- Upper shaft end of a film-stretching roller on a pallet wrapper; it carries the roller's gear. Two are used, one per roller.
- Datum: the roller tube's upper end, heights upward, mm.
- Tube: 60 mm outside, with a seat bored to 56 mm, 18 deep. The joint must run true and carry the torque.
- Ball bearing 17 x 30 x 7, its inner ring from 9 to 16.
- Gear: bore 14, 20 wide, from 27 to 47, driven by a 5 x 5 x 16 key and held by an M5 screw with a washer.
- Torque: up to 25 N m if the film jams. Film pull: about 200 N on the bearing.
- Up to 540 rpm, indoors.
- 600 a year.

Welding would pull the tube out of true, so the stub is pressed in. Its plug is 56.04 mm in a 56 mm seat and fills the seat's 18 mm.

From there the shaft only steps down: 20 mm as a shoulder for the bearing, 17.01 mm for a light press in its ring, and 14 mm for the gear, which rests on the step at 27 mm. The end stops 0.5 mm short of the gear's face, so the washer clamps the gear and not the shaft.

The keyway is the weak place. Counting the 14 mm end as only 11 mm thick below the key, 25 N m gives 16 x 25,000 / (π x 11³) = 96 MPa of shear. S235 yields in shear at about 135 MPa, so mild steel holds.

All diameters are turned in line, then the keyway is milled and the end tapped M5. Blackening adds no thickness to the fits.

The part in build123d (millimetres):

```python
"""Upper stub."""

import math
from build123d import *

CARRIAGE_Z = (348, 874)
GEAR_Z = 892
GEAR_WIDE = 20
ROLLER_END = 9
CUT = Mode.SUBTRACT
PITCH = {3: 0.5, 4: 0.7, 5: 0.8, 6: 1, 8: 1.25, 10: 1.5, 12: 1.75, 14: 2}  # ISO coarse threads


def outline(corners):
    """A closed wire through corners (x, y) or (x, y, radius)."""
    points, ends, edges = [Vector(c[0], c[1]) for c in corners], [], []
    for k, corner in enumerate(corners):
        p, r = points[k], corner[2] if len(corner) > 2 else 0
        a, b = (points[k - 1] - p).normalized(), (points[(k + 1) % len(points)] - p).normalized()
        half = math.acos(max(-1, min(1, a.dot(b)))) / 2
        reach = r / math.tan(half)
        ends.append((p + a * reach, p + (a + b).normalized() * (r / math.sin(half) - r) if r else None, p + b * reach))
    for (start, middle, end), following in zip(ends, ends[1:] + ends[:1]):
        if middle is not None:
            edges.append(Edge.make_three_point_arc(start, middle, end))
        if (following[0] - end).length > 1e-6:
            edges.append(Edge.make_line(end, following[0]))
    return Wire(edges)


def shape(corners):
    """The face inside such corners, looking up."""
    face = Face(outline(corners))
    return face if face.normal_at().Z > 0 else -face


def lathed(profile, keyway=None):
    """A turned piece from its half section (radius, z); keyway is (width, floor's x, from z, to z)."""
    with BuildPart() as part:
        with BuildSketch(Plane.XZ):
            add(shape(profile))
        revolve(axis=Axis.Z)
        if keyway:
            width, floor, z0, z1 = keyway
            with BuildSketch(Plane.YZ.offset(floor)):
                with Locations((0, (z0 + z1) / 2)):
                    SlotOverall(z1 - z0, width, rotation=90)
            extrude(amount=10, mode=CUT)
    return part.part


def stepped(steps, lead=0.5):
    """The outside (radius, z) of a shaft from its steps (diameter, from z, to z), with a lead-in on each outside corner."""
    points = []
    for k, (d, z0, z1) in enumerate(steps):
        before, after = steps[k - 1][0] if k else 0, steps[k + 1][0] if k + 1 < len(steps) else 0
        points += [(d / 2 - lead, z0), (d / 2, z0 + lead)] if before < d else [(d / 2, z0)]
        points += [(d / 2, z1 - lead), (d / 2 - lead, z1)] if after < d else [(d / 2, z1)]
    return points


def tapped_end(d, z, way, thread=None):
    """The half section of a tapped hole in a shaft's end at z, from its drill point out to its mouth."""
    core, thread = (d - PITCH[d]) / 2, thread or 2.4 * d
    drilled = thread + 3 * PITCH[d]
    return [(0, z + way * (drilled + 0.6 * core)), (core, z + way * drilled), (core, z + way * thread), (d / 2, z + way * thread), (d / 2, z)]


ROLLER_Z, STUB_SEAT = (CARRIAGE_Z[0] + ROLLER_END, CARRIAGE_Z[1] - ROLLER_END), (56, 18)
PLUG = [(STUB_SEAT[0] + 0.04, -STUB_SEAT[1], 0), (20, 0, ROLLER_END)]
UPPER_STUB = [*PLUG, (17.01, ROLLER_END, GEAR_Z - ROLLER_Z[1]), (14, GEAR_Z - ROLLER_Z[1], GEAR_Z - ROLLER_Z[1] + GEAR_WIDE - 0.5)]
STUB_KEY = (5, 4, GEAR_Z - ROLLER_Z[1] + 2, GEAR_Z - ROLLER_Z[1] + 18)  # DIN 6885
steps = UPPER_STUB
taps = (None, 5)
keyway = STUB_KEY

z0, z1 = steps[0][1], steps[-1][2]
start = tapped_end(taps[0], z0, 1) if taps[0] else [(0, z0)]
end = tapped_end(taps[1], z1, -1)[::-1] if taps[1] else [(0, z1)]

result = lathed(start + stepped(steps) + end, keyway)
```
